A fine air filter is pressed against a flat steel seat, and any leak past its gasket spoils the product. Design the bar that presses one long side; the opposite side uses a second one.

Measure from the seat's face and from a row of eight M5 studs standing on it, 160 mm apart and 18.8 long. The filter's frame is 1,260 long and 50 thick, its edge lies 16 mm from the stud line, and only its outer 20 mm may be touched. The 8 mm foam gasket must end up at 5 mm, whoever tightens the nuts. It then pushes back with about 1.6 kN along this side.

Room: a plenum wall lies 17.8 mm beyond the studs, and the filter's corner guides start 604 mm either side of the middle. Dry room air, not yet filtered, 10 to 40 °C. 1,200 a year.

The squeeze must not depend on torque, so the bar needs a hard stop. A Z-section does this: its foot lands on the seat when its toe is 5 + 50 = 55 mm above it, and further tightening changes nothing.

It is 2 mm galvanised DX51D, laser cut and bent, with no paint to flake near the filter. The toe reaches 16 mm over the frame, inside the 20 allowed. The web passes the frame's edge with 2 mm of room. The foot ends 12 mm beyond the studs, clear of the plenum wall. At 1,200 long the bar stops 4 mm short of each guide.

Its load is 1,600 / 1,200 = 1.3 N/mm. At the toe's tip, 32 mm from the studs, that bends the foot by 43 N mm per mm, or 64 MPa on average. The stress peaks round each stud, so the squeeze there is to be tested. Holes of 5.8 mm allow for the studs' pitch errors.

CAD program (FreeCAD, mm):

```python
"""Filter clamp. With its foot drawn down on the seat, its toe has squeezed the filter's gasket by three eighths."""

import FreeCAD as App
import Part
from FreeCAD import Vector

HEAVY = 2  # sheet of brackets and clamps
FILTER_D = 50
GASKET_SQUEEZED = 5
FILTER_PLAY = 2
CLAMP_L, CLAMP_STUD = 1200, 16  # the bars, and from the filter's edge to their studs
CLAMP_PITCH, CLAMP_COUNT = 160, 8  # studs to each bar
LOOSE = {4: 5.2, 5: 5.8, 8: 10}  # holes for screws and studs in a weldment
STUD = 5  # self-clinching, the largest for the seat's 1.2 mm sheet
CLAMP_HOLES = [Vector((i - (CLAMP_COUNT - 1) / 2) * CLAMP_PITCH, 0, 0) for i in range(CLAMP_COUNT)]


def holes(shape, places, d, depth=4):
    return shape.cut([Part.makeCylinder(d / 2, 2 * depth, p - Vector(0, 0, depth)) for p in places])


def bend(shape, corners, radius):
    """Round the lengthwise edges that run through the (y, z) corners."""
    middles = [Vector(0, y, z) for y, z in corners]
    edges = [e for e in shape.Edges if any((e.CenterOfMass - m).Length < 1e-4 for m in middles)]
    return shape.makeFillet(radius, edges)


toe, web = GASKET_SQUEEZED + FILTER_D, FILTER_PLAY - CLAMP_STUD
profile = [
    (-CLAMP_STUD - 16, toe),
    (web, toe),
    (web, 0),
    (12, 0),
    (12, HEAVY),
    (web + HEAVY, HEAVY),
    (web + HEAVY, toe + HEAVY),
    (-CLAMP_STUD - 16, toe + HEAVY),
]
points = [Vector(-CLAMP_L / 2, y, z) for y, z in profile]
clamp = Part.Face(Part.makePolygon(points + points[:1])).extrude(Vector(CLAMP_L, 0, 0))
clamp = bend(clamp, [(web, toe), (web + HEAVY, HEAVY)], HEAVY)  # inside
clamp = bend(clamp, [(web, 0), (web + HEAVY, toe + HEAVY)], 2 * HEAVY)  # outside
clamp = holes(clamp, CLAMP_HOLES, LOOSE[STUD])

result = clamp
Part.show(result)
```
